Housing of an air-driven rotary table. Heights are from its base; x and y from the table's axis.
- Two pistons, 18.97 x 38.4 mm with 19.05 mm cups, slide ±6.0 mm along x at y ±11.1, height 11.2.
- 13/16-32 plugs close both bores at -x, noses at x -26.7. Each front chamber must feed the other bore's rear, at 7 bar.
- A 14.4 mm pinion reaches down to height 3.0.
- A 76.2 mm bearing ring rests at height 23.15, inside an 83.36 mm steel ring held by eight M2 screws from below on 79.8 mm and clocked by a 2 mm dowel at x 39.9, y 0.
- A 67 mm clamp plate turns above the floor, its underside at height 22.55.
- A stop block, 16 x 8.1 mm, slides along x at y -19.5 to -27.6 on height 17.3, under a 22 x 9.4 x 2.5 mm guide, which sits at height 19.65 on two M3 screws at x ±6.5, y -30.35. M4 screws at y -21.6, height 19.5, take its 2.2 kN.
- Host: four 10-32 on 25.4 x 63.5 mm, two 3/16 in dowels 63.5 mm apart.
- 95 mm circle; 1,500 a year.

Everything here is placed from one axis and one base, so I cut it from a 6061 slug: turned to 85.7 x 30.2 mm with the bearing's steps, then milled and drilled from five sides. Hard anodising gives the blind 19.05 mm bores a surface for the cups.

The air crosses over inside the walls. One 4.7 mm passage runs at height 18.0 and the other at 4.4, so their cross drillings behind the bores never meet. The drill entries end in reamed seats for 5 mm balls.

Each rear cup passes two windows lip first: the air pocket and the pinion's opening. There the bore is relieved, and a 30 degree ramp folds the lip back in.

The stop block's slot leaves 0.8 mm of wall to the right bore. The slot is 35 mm long, so its ends catch the block if a stop screw is backed out too far.

The model, in CadQuery:

```python
"""Body. The puck is the stop block, the gib its guide, and the lock ring the 83.36 mm steel ring."""

import math
import cadquery as cq

OUTER_D = 85.7  # body and turntable, 3 3/8 in
HEIGHT = 33  # base to tool face
BODY_H = 30.2
EDGE = 0.3  # broken edges and lead-ins
GAP = 0.2  # between what turns and what stands, and behind each clamp
OUTER_R = OUTER_D / 2
NO10 = 4.83
NO10_CORE = 4.0
PLUG_THREAD, PLUG_CORE = 20.64, 19.85  # 13/16-32 UN
BORE_D = 19.05  # 3/4 in
BORE_Y, BORE_Z = 11.1, 11.2
BORE_DRILL = 18.5
BORE_END, BORE_REAMED = 25.6, 25
POCKET_D, POCKET_Z = 15, 2.6  # round the pinion
WINDOW_RELIEF_D, WINDOW_RELIEF_OUT, WINDOW_FROM, WINDOW_TO = 19.3, 0.6, -2, 7.4  # set towards the pinion pocket
SCALLOP_RELIEF_D, SCALLOP_RELIEF_OUT = 18.8, 0.55  # set towards the side pocket
RAMP_DEEP = 0.75
BEARING_B = 6.35
BEARING_TOP = 29.5
BEARING_Z = BEARING_TOP - BEARING_B
OUTER_SHOULDER_D = 72.6
MOUTH = 0.15  # chamfer round the threaded holes in the base and under the gib
BOSS_T = 6.3
PLATE_TOP = HEIGHT - BOSS_T - GAP  # top of the clamp plate, which turns above the body's floor
PLATE_SEAT = PLATE_TOP - BEARING_Z
PLATE_H = PLATE_SEAT + 0.6
SCREW_D = 3
SCREW_CORE = 2.5
PILOT_D = 83.4
RING_PCD, RING_SCREWS, RING_STEP = 79.8, 8, 40  # degrees from screw to screw; none stands between the plugs
RING_CLEAR, RING_BORE_D, RING_BORE_Z = 2.4, 4.2, 7.4  # in the body
RING_PIN_D = 2
RING_PIN_DEEP = 3.3
RING_PIN_CORE = 1.8
RING_PIN_DRILLED = 4
STOP_Y, STOP_Z = -21.6, 19.5
STOP_MOUTH_D, STOP_MOUTH_X = 4.7, 35.5
STOP_D = 4
FLOOR_Z, FLOOR_D, STEP_Z = PLATE_TOP - PLATE_H - GAP, 67.6, 22.8  # the body's floor, and the step under the balls
PUCK_Y, SLOT_Z = -22.55, 17.3  # the path of the puck's head, and the slot's floor
PUCK_W = 6.1
LEDGE_W, LEDGE_T, PUCK_PLAY = 2, 2.3, 0.05  # the puck's ledge runs under the gib; the play is at each side and over the ledge
SLOT_L, SLOT_R = 35, 1.6
SLOT_Y, SLOT_W = PUCK_Y - LEDGE_W / 2, PUCK_W + LEDGE_W + 2 * PUCK_PLAY
GIB_L = 22
GIB_W = 9.4
GIB_PITCH = 13
GIB_BACK_R = 3
GIB_Y, GIB_Z = PUCK_Y - (PUCK_W + GIB_W) / 2 - PUCK_PLAY, SLOT_Z + LEDGE_T + PUCK_PLAY
GIB_TAPPED, GIB_DRILLED = 6.5, 7.5  # the gib's screws take 1.2 N m
PASSAGE_D = 4.7  # 3 mm would serve, but so thin a drill wanders over 63 mm
PASSAGE_Y, PASSAGE_DZ = 22.4, 6.8  # the left one lies above the bores' axes, the right one below
PASSAGE_FRONT, CROSS_X = -26.5, 29.3
LINK_D, LINK_DZ = 6, 5.9  # from each bore's end into its cross passage
SCALLOP_D, SCALLOP_W, SCALLOP_OUT = 12, 1.5, 6.5  # from each front chamber into its passage
BALL_SEAT_D = 4.97
BALL_MOUTH_D = 5.2
BALL_SEAT_L = 2.2
BALL_MOUTH_X = 34.7
BALL_MOUTH_Y = 28.4
PLUG_X = 44
PLUG_HEAD_L = 5.7
PLUG_MOUTH_D = 20.8
PLUG_LAND_END = 13.5
PLUG_L = 17.3
PLUG_TAPPED = 12
PLUG_LAND_D = 19.6
LEAD_IN = 30
MOUNT_X, MOUNT_Y = 12.7, 31.75
MOUNT_TAPPED, MOUNT_DRILLED = 9, 11
MOUNT_DOWEL_D, MOUNT_DOWEL_CORE, MOUNT_REAMED, MOUNT_DOWEL_DRILLED = 4.7625, 4.5, 6, 7
SIDES = (1, -1)  # left (+y) and right


def polar(r, degrees):
    return r * math.cos(math.radians(degrees)), r * math.sin(math.radians(degrees))


def point_of(d, angle=140):
    """The length of a drill's point."""
    return d / 2 / math.tan(math.radians(angle / 2))


def turned(*points):
    """A closed outline of (radius, z), revolved about z."""
    return cq.Workplane("XZ").polyline(points).close().revolve(360, (0, 0, 0), (0, 1, 0))


def hole(*steps, point=0, mouth=0):
    """What a stepped hole takes away, from z = 0 down. steps: (diameter, depth); point: the drill's angle; mouth: its chamfer."""
    (d, _), top = steps[0], mouth
    outline = [(0, 0), (d / 2 + mouth, 0)] if mouth else [(0, 0)]
    for d, depth in steps:
        outline += [(d / 2, -top), (d / 2, -depth)]
        top = depth
    return turned(*outline, (0, -top - (point_of(d, point) if point else 0))).val()


def facing(at, outward):
    """A place on a face, for holes that go in against outward."""
    return cq.Location(cq.Plane(origin=at, normal=outward))


def towards_passage(side, out):
    """y and z of a point that lies out from a bore's axis, towards its long passage."""
    way = cq.Vector(PASSAGE_Y - BORE_Y, PASSAGE_DZ, 0).normalized() * out
    return side * (BORE_Y + way.x), BORE_Z + side * way.y


def cone_length(large, small):
    return (large - small) / 2 / math.tan(math.radians(LEAD_IN))


def seal_relief(d, length):
    """What a relief and the ramp behind it take away, from z = 0 down."""
    end = length + cone_length(2 * RAMP_DEEP, 0)
    return turned((0, 0), (d / 2, 0), (d / 2, -length), (d / 2 - RAMP_DEEP, -end), (0, -end)).val()


CROSS_END = {1: -BORE_Y - 1.5, -1: -PASSAGE_Y - 0.5}  # y at which each cross passage ends
BORE_START = PLUG_LAND_END + cone_length(PLUG_LAND_D, BORE_D)  # from the plug's face
MOUNT_HOLES = [(x * MOUNT_X, y * MOUNT_Y) for y in SIDES for x in SIDES]
MOUNT_DOWELS = [(0, y * MOUNT_Y) for y in SIDES]
RING_HOLES = [polar(RING_PCD / 2, RING_STEP * (k - (RING_SCREWS - 1) / 2)) for k in range(RING_SCREWS)]
RING_PIN = (RING_PCD / 2, 0)
GIB_HOLES = [(end * GIB_PITCH / 2, GIB_Y) for end in SIDES]
GIB_SEAT = (GIB_L + 2 * GAP, SLOT_Y - (GIB_Y - GIB_W / 2 - GAP))  # length, and width from the slot's middle

# the turned blank: the lock ring's pilot, the bearing's shoulder, step, floor and pinion pocket
body = turned(
    (0, 0), (OUTER_R - EDGE, 0), (OUTER_R, EDGE), (OUTER_R, BODY_H - EDGE), (OUTER_R - EDGE, BODY_H),
    (PILOT_D / 2 + EDGE, BODY_H), (PILOT_D / 2, BODY_H - EDGE), (PILOT_D / 2, BEARING_Z),
    (OUTER_SHOULDER_D / 2, BEARING_Z), (OUTER_SHOULDER_D / 2, STEP_Z), (FLOOR_D / 2, STEP_Z), (FLOOR_D / 2, FLOOR_Z),
    (POCKET_D / 2 + EDGE, FLOOR_Z), (POCKET_D / 2, FLOOR_Z - EDGE), (POCKET_D / 2, POCKET_Z), (0, POCKET_Z))

# two blind cylinders: mouth, plug thread, lead-in, reamed bore, and the reliefs for the rear cup
bore = turned(
    (0, 0), (PLUG_MOUTH_D / 2, 0), (PLUG_MOUTH_D / 2, -PLUG_HEAD_L), (PLUG_THREAD / 2, -PLUG_HEAD_L), (PLUG_THREAD / 2, -PLUG_TAPPED),
    (PLUG_CORE / 2, -PLUG_TAPPED), (PLUG_CORE / 2, cone_length(PLUG_CORE, BORE_D) - BORE_START), (BORE_D / 2, -BORE_START),
    (BORE_D / 2, -PLUG_X - BORE_REAMED), (BORE_DRILL / 2, -PLUG_X - BORE_REAMED), (BORE_DRILL / 2, -PLUG_X - BORE_END),
    (0, -PLUG_X - BORE_END)).val()
for side in SIDES:
    body = body.cut(bore.moved(facing((-PLUG_X, side * BORE_Y, BORE_Z), (-1, 0, 0))))
    body = body.cut(seal_relief(WINDOW_RELIEF_D, WINDOW_TO - WINDOW_FROM).moved(
        facing((WINDOW_FROM, side * (BORE_Y - WINDOW_RELIEF_OUT), BORE_Z), (-1, 0, 0))))
    body = body.cut(seal_relief(SCALLOP_RELIEF_D, SCALLOP_W).moved(
        facing((PLUG_L - PLUG_X, *towards_passage(side, SCALLOP_RELIEF_OUT)), (-1, 0, 0))))

# air: side pocket, long passage, cross passage, and the link into the other bore's end
for side in SIDES:
    z = BORE_Z + side * PASSAGE_DZ
    body = body.cut(hole((SCALLOP_D, SCALLOP_W)).moved(
        facing((PLUG_L - PLUG_X, *towards_passage(side, SCALLOP_OUT)), (-1, 0, 0))))
    for at, outward, mouth, end in (((OUTER_R, side * PASSAGE_Y, z), (1, 0, 0), BALL_MOUTH_X, PASSAGE_FRONT),
                                    ((CROSS_X, OUTER_R, z), (0, 1, 0), BALL_MOUTH_Y, CROSS_END[side])):
        passage = hole((BALL_MOUTH_D, OUTER_R - mouth), (BALL_SEAT_D, OUTER_R - mouth + BALL_SEAT_L), (PASSAGE_D, OUTER_R - end),
                       point=118 if outward[0] else 140)
        body = body.cut(passage.moved(facing(at, outward)))
    body = body.cut(hole((LINK_D, CROSS_X - BORE_END), point=140).moved(
        facing((BORE_END, -side * BORE_Y, BORE_Z + side * LINK_DZ), (-1, 0, 0))))

# the puck's slot, a stop screw's hole into each of its ends, and the gib's seat beside it
slot = (
    cq.Workplane("XY", origin=(0, SLOT_Y, SLOT_Z))
    .box(SLOT_L, SLOT_W, BEARING_Z - SLOT_Z, centered=(True, True, False))
    .edges("|Z").fillet(SLOT_R)
)
body = body.cut(slot)
stop_hole = hole((STOP_MOUTH_D, OUTER_R - STOP_MOUTH_X), (STOP_D, OUTER_R - SLOT_L / 2 + SLOT_R))
for end in SIDES:
    body = body.cut(stop_hole.moved(facing((end * OUTER_R, STOP_Y, STOP_Z), (end, 0, 0))))
gib_seat = (
    cq.Workplane("XY", origin=(0, SLOT_Y - GIB_SEAT[1] / 2, GIB_Z))
    .box(*GIB_SEAT, BEARING_Z - GIB_Z, centered=(True, True, False))
    .edges("|Z").fillet(GIB_BACK_R + GAP)
)
body = body.cut(gib_seat)
gib_hole = hole((SCREW_D, GIB_TAPPED), (SCREW_CORE, GIB_DRILLED), point=140, mouth=MOUTH)
for x, y in GIB_HOLES:
    body = body.cut(gib_hole.moved(facing((x, y, GIB_Z), (0, 0, 1))))

# the lock ring's dowel, and its screws from the base
body = body.cut(hole((RING_PIN_D, RING_PIN_DEEP), (RING_PIN_CORE, RING_PIN_DRILLED), point=140).moved(
    facing((*RING_PIN, BEARING_Z), (0, 0, 1))))
ring_hole = hole((RING_BORE_D, RING_BORE_Z), (RING_CLEAR, BEARING_Z))
for x, y in RING_HOLES:
    body = body.cut(ring_hole.moved(facing((x, y, 0), (0, 0, -1))))

# the base's threads and dowel holes
mount_hole = hole((NO10, MOUNT_TAPPED), (NO10_CORE, MOUNT_DRILLED), point=140, mouth=MOUTH)
for x, y in MOUNT_HOLES:
    body = body.cut(mount_hole.moved(facing((x, y, 0), (0, 0, -1))))
dowel_hole = hole((MOUNT_DOWEL_D, MOUNT_REAMED), (MOUNT_DOWEL_CORE, MOUNT_DOWEL_DRILLED), point=140, mouth=EDGE)
for x, y in MOUNT_DOWELS:
    body = body.cut(dowel_hole.moved(facing((x, y, 0), (0, 0, -1))))

result = body
```
